A soft lithium pack has to become something a gloved hand can push into a drone. This is the lower, main part of its box; a 1.2 mm lid with the latch is bonded on top.

Datum: front top edge of the pack on its centre line; y aft, z up.
- Pack: 32 mm wide, 140 long, 49 high, 475 g. It needs about 1.3 mm all round for foam and swelling.
- Plug: 21 x 10.4 mm, axis at z −4. The socket's mouth is at y −18.5. The plug's body runs 6 mm aft from there, followed by a potted cap, 24 mm wide and 7 mm long. It takes the pull of unplugging.
- Guide channel in the drone: 37.6 mm wide, 54.6 mm high, lid included.
- Propeller blades pass 25 mm from the centre line near the rear end.
- Wall bumps: 400 N sideways, or 680 N aft, held by the lid's latch.
- 150 a year; drips and dust.

The pack and its 1.3 mm of room make 34.6 mm, and the channel is 37.6 mm wide. With 1.2 mm walls the case is 37 mm wide and slides with 0.3 mm a side, 6.5 mm from the blades.

I make it an open tub, 146 mm long, so that the pack is laid in from above with its foam and leads in view. It is sintered in PA12: tough, thin-walled and without a mould.

In front, a snout 26.6 mm wide carries the plug. Its passage is 21.2 mm wide and opens into a pocket for the 24 mm cap. The cap's shoulders sit against that step, so the plug is held by shape as well as by its bond when the battery is drawn out; the pocket's rear wall does the same when it is pushed home.

The lower edges are chamfered by 1.2 mm, which eases the case into its channel. Four shallow grooves under the rear end give the fingers a hold.

The rear wall is 2.5 mm thick, as it stops the pack. The 680 N aft, spread over its 34.6 x 51.6 mm, make 0.38 MPa; as a plate clamped at its edges, 1.2 mm thick like the other walls, it would see 0.45 x 0.38 x (34.6 / 1.2)², about 140 MPa, and PA12 bears 48. At 2.5 mm it sees 33 MPa, or 0.49 x 0.38 x (34.6 / 2.5)², 36 MPa, if the thinner walls beside it let its edges turn. The added 1.3 mm lies aft of the pack's room; I ask the lid's designer to lengthen the lid's outline aft by as much, and to leave the lip inside the tub where it is.

The model, in CadQuery:

```python
"""Battery case. The brief's datum, the pack's front top edge, lies at y = -24, z = -14.3 here."""

import cadquery as cq

GAP = 0.3
BELLY_Z = -11.5
BATTERY = (32, 140, 49)
BATTERY_FRONT = -24
PADDING = 1.3
CASE_WALL = 1.2
REAR_WALL = 2.5  # stops the pack in a bump
CASE_CORNER = 2.5
GLUE_LINE = 0.1
CASE_HALF, CASE_TOP = BATTERY[0] / 2 + PADDING + CASE_WALL, BELLY_Z - GAP
LID_Z = CASE_TOP - CASE_WALL
BATTERY_TOP = LID_Z - PADDING
CASE_BOTTOM = BATTERY_TOP - BATTERY[2] - PADDING - CASE_WALL
CASE_FRONT, CASE_REAR = BATTERY_FRONT - PADDING - CASE_WALL, BATTERY_FRONT + BATTERY[1] + PADDING + REAR_WALL
GRIP_GROOVES, GRIP_GROOVE = (100, 104, 108, 112), (1.6, 0.3)  # under the case, opposite the latch
SOCKET_BODY = (21, 10.4)
CAP_WIDTH = 24
PLUG_BODY = 6
PLUG_CAP = 7
SOCKET_Y = -42.5
SOCKET_Z = LID_Z - GLUE_LINE - SOCKET_BODY[1] / 2
SNOUT_HALF, SNOUT_BOTTOM = CAP_WIDTH / 2 + GLUE_LINE + CASE_WALL, SOCKET_Z - SOCKET_BODY[1] / 2 - CASE_WALL


def block(half, front, rear, bottom, top):
    """A box on the centre line."""
    return cq.Workplane("XY", origin=(0, front, bottom)).box(
        2 * half, rear - front, top - bottom, centered=(True, False, False)
    )


# A tub for the pack; its snout holds the plug by the shoulders of its cap
cap, plug_floor = SOCKET_Y + PLUG_BODY, SNOUT_BOTTOM + CASE_WALL
snout = block(SNOUT_HALF, SOCKET_Y + GAP, BATTERY_FRONT, SNOUT_BOTTOM, LID_Z).edges("|Z and <Y").fillet(1)
pocket = (
    block(CASE_HALF - CASE_WALL, BATTERY_FRONT - PADDING, CASE_REAR - REAR_WALL, CASE_BOTTOM + CASE_WALL, LID_Z)
    .edges("|Z")
    .fillet(CASE_CORNER - CASE_WALL)
)
grooves = (
    cq.Workplane("XY", origin=(0, 0, CASE_BOTTOM))
    .pushPoints([(0, y) for y in GRIP_GROOVES])
    .rect(BATTERY[0] - 8, GRIP_GROOVE[0])
    .extrude(GRIP_GROOVE[1])
)
case = (
    block(CASE_HALF, CASE_FRONT, CASE_REAR, CASE_BOTTOM, LID_Z)
    .edges("|Z")
    .fillet(CASE_CORNER)
    .faces("<Z")
    .chamfer(CASE_WALL)
    .union(snout)
    .cut(pocket)
    .cut(block(SOCKET_BODY[0] / 2 + GLUE_LINE, SOCKET_Y, BATTERY_FRONT, plug_floor, LID_Z))
    .cut(block(SNOUT_HALF - CASE_WALL, cap - GLUE_LINE, cap + PLUG_CAP + GLUE_LINE, plug_floor, LID_Z))
    .cut(grooves)
)

result = case
```
